- Joins a two-link arm to a weighted base and lets it swing 90°.
- Datum: swivel axis and the base's seat, x along the arm, z up.
- Base: bore 8.2 mm; two arc grooves at radius 8.5 mm, 5.4 mm wide and 2.2 mm deep, end the swing. Below, a washer held by a 2.9 mm screw must stop 9.6 mm under the seat, so that it sets two disc springs to 150 N.
- Links, 23 mm wide, pivot at (18.5, 7.5) on a 3 mm pin, 30 mm long and centred, and at (−2.3, 19.5) on an M3 bolt. The second has a 0.5 mm friction washer on each side and is clamped with 250 N; the bolt screws into a 4 mm insert.
- The front link, 3.5 mm from pivot line to front face, must stop at 30° forward.
- Worst load: 120 N along each link, one pulling, one pushing.
- Room: 22 mm round the axis on the instrument's side.
- Bench use. 8,000 a year.

The links pull and push with 120 N and the clamp squeezes all the time, so the foot needs a stiff plastic that creeps little: PBT with 30 % glass, injection moulded in one piece.

Two cheeks stand 24 mm apart at the clamped pivot, the link plus its washers, and 31 mm over their outsides. Each is 3.5 mm thick there. The 3 mm pin ends 0.5 mm inside each outer face and so bears on 3.1 mm of each cheek: 120 N over two cheeks is 120 / (2 × 3 × 3.1) = 6.5 MPa, which is low. The pin's holes are 2.96 mm, so it sits tight; the bolt's is 3.2 mm, opened to 4 mm in one cheek for the insert.

A 3 mm floor joins the cheeks and rises in front into a sloped wall. The front link lies flat against it at 30°.

The swivel pin is moulded on, 8 mm across and 9.6 mm long, so the washer stops on its end. Two 5 mm pegs, 2 mm high, run in the grooves. The gap between the cheeks widens upwards by 0.5° a side to release the core.

CAD program (CadQuery, mm):

```python
"""Swivel foot."""

from math import cos, radians, sin, tan
import cadquery as cq

FINE_DRAFT = 0.5
PILOT = 2.3
FOOT_H = 1.5
BASE_TOP = 14.5
WEIGHT_T = 5
SWIVEL_Z = BASE_TOP + 0.5
SWIVEL_D = 8
SEAT_D = 26
PEG_D, PEG_R, PEG_H = 5, 8.5, 2  # swivel stops
SWIVEL_DISC_H = 0.55
LINK_W = 23
LINK_R = 3.5
PIN_HOLE = 2.96
BOLT_HOLE = 3.2
EAR_R = 5.5
WASHER_T = 0.5
LOWER_PITCH = 24
STAGGER_ANGLE = 30
REACH_MAX = 30
GAP = LINK_W + 2 * WASHER_T
FOOT_W, FOOT_NOSE, FOOT_FLOOR, FOOT_PIVOT = 31, 26.5, 3, cq.Vector(18.5, 7.5)
INSERT_D = 4
SCREW_SEAT = FOOT_H + WEIGHT_T
SWIVEL_END = SCREW_SEAT - 2 * SWIVEL_DISC_H
STAGGER = cq.Vector(-cos(radians(STAGGER_ANGLE)), sin(radians(STAGGER_ANGLE))) * LOWER_PITCH
FOOT_PIVOTS = [FOOT_PIVOT, FOOT_PIVOT + STAGGER]


def jaw(point, opens):
    """The room between two cheeks: GAP wide at this point of the side view, with draft toward `opens`."""
    reach, flare = 60, 60 * tan(radians(FINE_DRAFT))
    plane = cq.Plane((point.x, 0, point.y), (0, 1, 0), cq.Vector(0, 1, 0).cross(cq.Vector(opens)))
    return (
        cq.Workplane(plane)
        .polyline([(flare - GAP / 2, -reach), (GAP / 2 - flare, -reach), (GAP / 2 + flare, reach), (-GAP / 2 - flare, reach)])
        .close()
        .extrude(reach, both=True)
    )


FOOT_JAW = (FOOT_PIVOTS[1], (0, 0, 1))


def bracket(cheek, web, width, room, pins, bolts=()):
    """Two cheeks joined by a web, with tight holes for pins and clear ones for bolts."""
    part = cheek.cut(jaw(*room)).union(web)
    for places, d in ((pins, PIN_HOLE), (bolts, BOLT_HOLE)):
        for place in places:
            part = part.cut(cq.Workplane("XZ").moveTo(place.x, place.y).circle(d / 2).extrude(width / 2, both=True))
    return part


def insert_hole(point, width):
    """Opens the bolt hole in the cheek at -y for the insert."""
    return cq.Workplane("XZ").moveTo(point.x, point.y).circle(INSERT_D / 2).extrude(width)


front, rear = FOOT_PIVOTS
tail = front - STAGGER * 0.8
cheek = (
    cq.Workplane("XZ")
    .polyline([(rear.x, rear.y), (4 - SEAT_D / 2, -EAR_R), (tail.x, tail.y)])
    .close()
    .offset2D(EAR_R, "arc")
    .extrude(FOOT_W / 2, both=True)
    .intersect(
        cq.Workplane("XZ")
        .polyline([(-20, 0), (FOOT_NOSE, 0), (FOOT_NOSE - 0.7, 40), (-20, 40)])
        .close()
        .extrude(FOOT_W, both=True)
    )
)

# floor, and a wall that stops the front link at full reach
reach_angle = radians(REACH_MAX)
heel = front + cq.Vector(cos(reach_angle), -sin(reach_angle)) * LINK_R
lean = cq.Vector(sin(reach_angle), cos(reach_angle))
crest = heel + lean * 5
toe = heel + lean * 0.5
web = (
    cq.Workplane("XZ")
    .polyline([
        (-SEAT_D / 2, 0),
        (crest.x + 1.3, 0),
        (crest.x + 1, crest.y),
        (crest.x, crest.y),
        (toe.x, toe.y),
        (heel.x, FOOT_FLOOR),
        (0.1 - SEAT_D / 2, FOOT_FLOOR),
    ])
    .close()
    .extrude(FOOT_W / 2, both=True)
)

pin_l = SWIVEL_Z - SWIVEL_END
swivel = (
    cq.Workplane("XZ")
    .polyline([
        (PILOT / 2 + 0.1, -pin_l),
        (SWIVEL_D / 2 - 0.1, -pin_l),
        (SWIVEL_D / 2, 0),
        (PILOT / 2, 0),
    ])
    .close()
    .revolve(360, (0, 0, 0), (0, 1, 0))
)
pegs = cq.Workplane("XY").pushPoints([(PEG_R, 0), (-PEG_R, 0)]).circle(PEG_D / 2).extrude(-PEG_H)

foot = (
    bracket(cheek, web, FOOT_W, FOOT_JAW, [front], [rear])
    .cut(insert_hole(rear, FOOT_W))
    .union(swivel)
    .union(pegs)
)

result = foot
```
